Two carriages share a beam, and this piece must stop either one from crossing the middle. Take the beam's seat face at mid-height as datum. The face is open for 14 mm above and below the middle, where the carriages' belt arms pass, and ends at shoulders 30.5 mm above and below it. Guide rails 10 mm high lie on it, 23 mm above and below the middle, with a 12 mm gap between their ends; the beam has M4 threads in the gap at those two heights. Each carriage brings a polyurethane buffer 25 mm high, spanning 16.4 to 24.4 mm from the seat. A hit carries 2.6 J and the buffer gives about 3.6 mm. By then the guide blocks' ends, which ride 4 mm or more off the seat, have come to 4.9 mm from the centreline. From 16 mm off the seat, the carriage's plate comes to 4.4 mm above and below a 39 mm high notch round the buffer; a cover closes the room at 28 mm. The yearly need is 120.

Taking the buffer as a linear spring, the peak force is 2 x 2.6 J/3.6 mm = 1.4 kN, acting 20.4 mm off the seat. The piece needs a wide foot but a narrow body, so I mill it in steps from 6061-T6 plate.

The foot is 11.9 mm wide, nearly filling the gap, so the rail ends back it against sliding. It is only 3.5 mm thick and lets the guide blocks pass over. Above it the body narrows to 8 mm, 0.9 mm clear of the blocks.

From 10 to 26 mm off the seat only a 25 mm high nose remains, matching the buffer. At its root the bending stress is 1,440 N x 10.4 mm/(25 x 8²/6) = 56 MPa, low for this alloy. The middle of the piece bridges the beam's opening, so each end takes half the force in twist, 15.4 mm from the middle of its 8 x 10 mm section: 720 N x 15.4 mm/(0.22 x 10 x 8²) = 79 MPa of shear, about half the alloy's yield in shear.

Two M4 screws clamp the 10 mm thick ends. Tipping over half the foot's width loads each with about 2.5 kN, so they must be tightened fully.

CAD program (build123d, mm):

```python
"""Centre stop."""

from build123d import *

def grid(us, vs):
    return [(u, v) for u in us for v in vs]


def both(offset, middle=0):
    return (middle - offset, middle + offset)


CLEARANCE = {3: 3.4, 4: 4.5, 5: 5.5, 6: 6.6, 8: 9}
COUNTERBORE = {3: 6.2, 4: 8, 5: 10}
RAIL_H = 10
BUFFER_FACE = (25, 8)
BEAM_LIP = 28
X_RAIL_Z = 23
STOP_NOSE = (8, BUFFER_FACE[0])
STOP_FOOT = (12, 60)
STOP_FOOT_T = 3.5
STOP_SCREWS = grid([0], both(X_RAIL_Z))
WAY = {"+X": (1, 0, 0), "-X": (-1, 0, 0), "+Y": (0, 1, 0), "-Y": (0, -1, 0), "+Z": (0, 0, 1), "-Z": (0, 0, -1)}
CENTRE, CUT = [(0, 0)], Mode.SUBTRACT


def point(axis, level, uv):
    k = "XYZ".index(axis[-1])
    return Vector(*uv[:k], level, *uv[k:2])


def on(face, level, pattern=CENTRE):
    """Places on a face, with their z pointing out of it."""
    return [Plane(point(face, level, uv), z_dir=WAY[face]).location for uv in pattern]


def rectangle(us, vs, r=0):
    return [(us[0], vs[0], r), (us[1], vs[0], r), (us[1], vs[1], r), (us[0], vs[1], r)]


def centred(size, r=0, at=(0, 0)):
    return rectangle(both(size[0] / 2, at[0]), both(size[1] / 2, at[1]), r)


def prism(axis, span, corners, mode=Mode.ADD):
    """Sketches the corners (u, v, and a fillet radius if any) and extrudes them along the axis."""
    sketch = Face(Wire.make_polygon([point(axis, min(span), c) for c in corners]))
    for c in corners:
        if len(c) > 2 and c[2]:
            sketch = sketch.fillet_2d(c[2], [sketch.vertices().sort_by_distance(point(axis, min(span), c))[0]])
    extrude(sketch, abs(span[1] - span[0]), dir=WAY["+" + axis], mode=mode)


def holes(d, depth, places):
    with Locations(*places):
        Cylinder(d / 2, depth, align=(Align.CENTER, Align.CENTER, Align.MAX), mode=CUT)


def sinks(d, mouth, places):
    with Locations(*places):
        Cone(d / 2, mouth / 2, (mouth - d) / 2, align=(Align.CENTER, Align.CENTER, Align.MAX), mode=CUT)


def cleared(m, depth, places, counterbore=0, countersunk=False):
    holes(CLEARANCE[m], depth, places)
    if counterbore:
        holes(COUNTERBORE[m], counterbore, places)
    if countersunk:
        sinks(CLEARANCE[m], 2.24 * m, places)


with BuildPart() as stop:  # stands between the rails' ends, and takes the inner buffer of either carriage
    prism("Y", (-STOP_FOOT_T, 0), centred((STOP_FOOT[0] - 0.1, STOP_FOOT[1]), 1))  # the guide blocks' ends pass over it as a buffer gives
    prism("Y", (-RAIL_H, -STOP_FOOT_T), centred((STOP_NOSE[0], STOP_FOOT[1]), 1))
    prism("Y", (2 - BEAM_LIP, -RAIL_H), centred(STOP_NOSE, 1))
    cleared(4, RAIL_H, on("+Y", 0, STOP_SCREWS))

result = stop.part
```
